- The pivot of one gripper finger. It carries torque from a worm-wheel sector to the finger.
- Heights are from the worm's axis, positive toward the finger.
- Two bearings of 10 mm bore lie at -18 to -13 and 13 to 18 mm. The pin must slide into them.
- The sector fills the space between them, has a 10 mm bore, and is fixed by a 4 mm dowel across the pin at 0.
- The finger lies from 21 to 33 mm and has a 10 mm bore. An M4 screw passes through it and the pin at 27 mm.
- Timing: seen from the finger's end, the dowel's axis lies 68.6° clockwise of the screw's.
- Torque: 14 N m at peak. A load on the finger also bends the pin with about 6 N m.
- Wet and dirty; 300 a year.

The pin times the finger against the worm, so the angle between its two cross holes matters most. Both are drilled in one jig, 68.6° apart: 4 mm for the dowel, 4.1 mm for the screw.

The rest is a plain turned bar, 9.98 mm across and 51 mm long, from -18 to +33 mm. At that diameter it slides through bearings, sector and finger by hand. Chamfers of 0.5 mm lead it in.

The cross holes are the weak places. With a 4 mm hole, 14 N m twists the section to roughly 110 MPa nominal. In the solid pin, 6 N m of bending gives about 61 MPa. Quenched and tempered 420 bar yields at 600 MPa or more, so no heat treatment follows, and it resists rust.

Splines would need more machining and leave the timing to assembly. Keys would fix it too, but also need more machining, and a further screw to hold the finger on the pin. Cross holes fix it in the part.

The model, in build123d:

```python
"""Right finger pin."""

import math
from functools import cache
from build123d import *

PY = Vector(0, 1, 0)


def sin(a):
    return math.sin(math.radians(a))


def cos(a):
    return math.cos(math.radians(a))


GRIP_Z = 60
GRIP_HALF = 20
GRIP_LID_T = 7
SECTOR_TEETH = 42
FINGER_Z = 87
FINGER_T = 12


def plane(point, out):
    return Plane(origin=point, z_dir=out)


def drill(points, out, d, depth, mouth=0):
    """Holes into the face that looks toward out; mouth is the diameter of a 90 degree lead-in or countersink."""
    add([Solid.make_cylinder(d / 2, depth, plane(p, -out)) for p in points], mode=Mode.SUBTRACT)
    if mouth:
        add([Solid.make_cone(mouth / 2, d / 2, (mouth - d) / 2, plane(p, -out)) for p in points], mode=Mode.SUBTRACT)


def chamfered(points):
    """The corners of an outline; a third number breaks that corner by so much."""
    out = []
    for k, (r, z, *size) in enumerate(points):
        here = Vector(r, z)
        near = (points[k - 1], points[(k + 1) % len(points)]) if size else ()
        out += [here + (Vector(*p[:2]) - here).normalized() * size[0] for p in near] or [here]
    return out


def turn(*points):
    """Revolves an outline of (radius, z) about Z."""
    with BuildSketch(Plane((0, 0, 0), (cos(20), sin(20), 0), (sin(20), -cos(20), 0))) as outline:  # the seam stands 20 degrees from X, and runs into the dowel's hole
        Polygon(*chamfered(points), align=None)
    revolve(outline.sketch, Axis.Z)


GRIP_FLOOR, GRIP_TOP = GRIP_Z - GRIP_HALF + GRIP_LID_T, GRIP_Z + GRIP_HALF - GRIP_LID_T
SECTOR_HALF = (GRIP_TOP - GRIP_FLOOR) / 2
SECTOR_BACK = {1: 2 * 360 / SECTOR_TEETH, -1: 2.5 * 360 / SECTOR_TEETH}


@cache
def make_finger_pin(side):
    """Its cross holes time the finger against the sector; z = 0 at the worm"""
    low, top = -SECTOR_HALF - 5, FINGER_Z + FINGER_T / 2 - GRIP_Z
    across = Vector(cos(SECTOR_BACK[side]), -side * sin(SECTOR_BACK[side]), 0)
    with BuildPart() as part:
        turn((0, low), (4.99, low, 0.5), (4.99, top, 0.5), (0, top))
        drill([across * 5], across, 4, 10)
        drill([(0, 5, FINGER_Z - GRIP_Z)], PY, 4.1, 10)
    return part.part


result = make_finger_pin(-1)
```
